Bare steel slots would cut the enamel of a servo motor's coils. Each slot needs an insulating lining.

- Slot, by radius from the motor axis: 4.1 wide at 49.8, with straight sides that spread outward to a round bottom of radius 3.4 that ends at 69. The slot is open toward the axis through a 2.4 mouth.
- The stack is 105 long. The coils run straight for 2.5 past each end before they bend.
- Wires enter from the mouth. A channel-shaped wedge then closes the slot, its legs lying inside the lining.
- 200 V supply, insulation class F. Everything is soaked in varnish afterwards.
- Thickness taken here is lost to copper.
- 36 a motor, 144,000 a year.

A flat blank of polyester film and fleece laminate is cut on a steel-rule die and bent hot over a mandrel into a trough. The tool is cheap, and the trough springs to the slot's shape.

At 0.25 thick, both walls together take 0.5 of a slot that is only 4.1 wide at its narrow end. A gap of 0.04 all round lets the liner slide in and fills with varnish.

The trough follows the sides and the round bottom and stays open toward the axis, so the wires can enter. Its sides run right up to the slot's inner end, which gives the wedge's legs something to lap.

The length is 109. That leaves 2 standing out at each end, where the coil would otherwise touch the stack's sharp edge, and stays within the coil's 2.5 of straight run.

The part in build123d (millimetres):

```python
"""Slot liner."""

import math
from build123d import *

SHEETS = 210
SHEET_T = 0.5
STACK_L = SHEETS * SHEET_T
SLOTS = 36
TOOTH_W = 4.6
SLOT_IN = 49.8
SLOT_OUT = 69
LINER_T, LINER_CUFF, VARNISH = 0.25, 2, 0.04
CUT = Mode.SUBTRACT


def polar(r, angle):
    return r * math.cos(math.radians(angle)), r * math.sin(math.radians(angle))


SLOT_HALF_ANGLE = math.radians(180 / SLOTS)


def slot_half(x):
    """Half the width of a slot at radius x; the teeth are parallel."""
    return x * math.tan(SLOT_HALF_ANGLE) - TOOTH_W / 2 / math.cos(SLOT_HALF_ANGLE)


SLOT_CENTRE = (SLOT_OUT + TOOTH_W / 2) / (1 + math.sin(SLOT_HALF_ANGLE))
SLOT_R = SLOT_OUT - SLOT_CENTRE


def slot_shape(start, less=0.0):
    """The round-bottomed slot from the radius start outward, smaller all round by less."""
    foot = (start, slot_half(start) - less / math.cos(SLOT_HALF_ANGLE))
    side = Vector(SLOT_CENTRE, 0) + polar(SLOT_R - less, 90 + 180 / SLOTS)
    with BuildSketch() as slot:
        with BuildLine():
            Polyline(side, foot, (foot[0], -foot[1]), (side.X, -side.Y))
            ThreePointArc((side.X, -side.Y), (SLOT_OUT - less, 0), side)
        make_face()
    return slot.sketch


LINER_FROM, LINER_L = SLOT_IN + VARNISH, STACK_L + 2 * LINER_CUFF

with BuildPart() as liner:
    with BuildSketch():
        add(slot_shape(LINER_FROM, VARNISH))
        add(slot_shape(SLOT_IN, VARNISH + LINER_T), mode=CUT)
    extrude(amount=LINER_L)

result = liner.part
```
